One or two sensor leads enter a potted housing side by side. They need a clamp that takes any tug before it reaches the solder joints and holds them still while the resin sets.

The datum is the centre of the clamp's flat seat, 8 mm wide along the leads and 24 mm across them. The leads are 5 mm in diameter, centred 3.25 mm to either side, and lie in grooves so that they stand 0.5 mm above the seat. They are to be squeezed down level with it. Every housing has both grooves, and they run into the well that is filled with resin. Two M2 threads lie in the seat, 8.5 mm either side of the centre.

A metal link passes 2.6 mm above the seat and covers one of the screws, so plate and screw heads must stay below that. The place is often under water. Quantity: 80 a year, two per probe.

A flat plate is enough, since the grooves already shape the leads from below. Drawn down onto its seat, it squeezes each jacket by 0.5 mm, however hard the screws are tightened.

Where only one lead enters, the flat plate alone would leave the other groove open, 5 mm wide and 4.5 mm deep, and the resin would run out through it. Before the plate is screwed down there, an 8 mm length of 5 mm rubber cord is therefore laid in the empty groove; the plate squeezes it like a lead, and it stays in. The cord is cut from stock, and the same plate serves every housing.

It is 7.8 mm wide, which leaves 0.2 mm of play in the 8 mm seat, and 24 mm long to use the seat fully. The thickness is 2.5 mm: 0.1 mm under the passing link, and enough to sink the M2 heads in 4.5 mm countersinks. The 2.2 mm holes are 17 mm apart, outside both leads, with 3.5 mm from each hole's centre to the plate's end.

The outline is laser cut from 2.5 mm 6061 sheet with 1 mm corners, and the holes are then drilled and countersunk. Tumbling takes off the edges that could cut a jacket, and anodising protects the plate in water.

CAD program (build123d, mm):

```python
"""Lead clamp. Where only one lead enters, 8 mm of 5 mm rubber cord fills the other groove under it."""

from build123d import *

HEAD_W = 24
GRIP_W = 8
GRIP_PLAY = 0.2
GRIP_T = 2.5
GRIP_SCREWS = 17
GRIP_HOLE = 2.2
GRIP_SINK = 4.5
GRIP_HOLES = [Pos(0, side * GRIP_SCREWS / 2, 0) for side in (-1, 1)]

with BuildPart() as part:
    with BuildSketch():
        RectangleRounded(GRIP_W - GRIP_PLAY, HEAD_W, 1)
    extrude(amount=GRIP_T)
    with Locations(*[spot * Pos(0, 0, GRIP_T) for spot in GRIP_HOLES]):
        CounterSinkHole(GRIP_HOLE / 2, GRIP_SINK / 2, counter_sink_angle=90)

result = part.part
```
